- This pin moves with a toy robot's roof and pushes the slider that opens the arms.
- It sits across two ABS lugs of the roof. Their outer faces are 20 mm apart and their inner faces 14.8.
- Bores: 1.98 mm in the left lug, which must hold it, and 2.06 mm in the right. It goes in from the left.
- Between the lugs, a plastic fork with a gap of about 2.15 mm slides along and around it. The fork's middle tine is 5.8 mm wide.
- Load: about 3 N in normal use, 15 N on the middle tine when a child blocks an arm.
- Beside the left lug, up to 1 mm is free.
- Greased, indoors; 200,000 a year.

With 15 N on the middle tine, the pin bends by 15 × 14.8 / 4 - 15 × 5.8 / 8 = 45 N mm. At 2 mm diameter that is 57 MPa. Mild steel takes it easily; a pin moulded in ABS with the roof would not.

So it is a 2 mm steel pin, cold headed from wire, which wastes almost nothing at this volume. Nickel plating keeps it smooth in the fork and free of rust.

It is 20 mm long under the head, so it ends flush with the far lug. The head is 3.2 mm across and 0.7 mm high: it gives the press a definite stop and stays within the free millimetre. The last 0.8 mm tapers to 1.3 mm, so the tip finds the second bore after crossing the gap between the lugs. The right bore only steadies the pin. The left one must hold it, and with a smooth shank that is not sure: it would have only 0.02 mm of interference, a moulded bore easily varies by 0.03 mm either way, and ABS relaxes. So a straight knurl is rolled on the first 2.5 mm under the head, 2.1 mm across its crests, which is still 0.09 mm more than the widest bore. That bites into the left lug, which is 2.6 mm thick, and stays clear of the fork.

The part in build123d (millimetres):

```python
"""Crank pin."""

from build123d import *

PIN = 2  # diameter of the shank
PIN_HEAD = (3.2, 0.7)
POINT = 0.8  # length of the taper at the tip
KNURL = (2.1, 2.5)  # diameter across the crests, and length under the head
KNURL_GROOVES = 16
CRANK_PIN_LENGTH = 20


def pin_profile(length, head=None):
    """Half section of a pin that points down from z = 0."""
    r = PIN / 2
    top = [(r, -KNURL[1]), (KNURL[0] / 2, -KNURL[1]), (KNURL[0] / 2, 0), (head[0] / 2, 0), (head[0] / 2, head[1] - 0.2), (head[0] / 2 - 0.2, head[1]), (0, head[1])] if head else [(r, -0.3), (r - 0.2, 0), (0, 0)]
    return [(0, -length), (r - 0.35, -length), (r, POINT - length), *top]


length = CRANK_PIN_LENGTH
head = PIN_HEAD

with BuildPart() as part:
    with BuildSketch(Plane.XZ):
        Polygon(*pin_profile(length, head), align=None)
    revolve(axis=Axis.Z)
    # grooves of the straight knurl; the metal rolled out of them forms its crests
    with BuildSketch():
        with PolarLocations(KNURL[0] / 2, KNURL_GROOVES):
            Rectangle(0.2, 0.2, rotation=45)
    extrude(amount=-KNURL[1], mode=Mode.SUBTRACT)

result = part.part
```
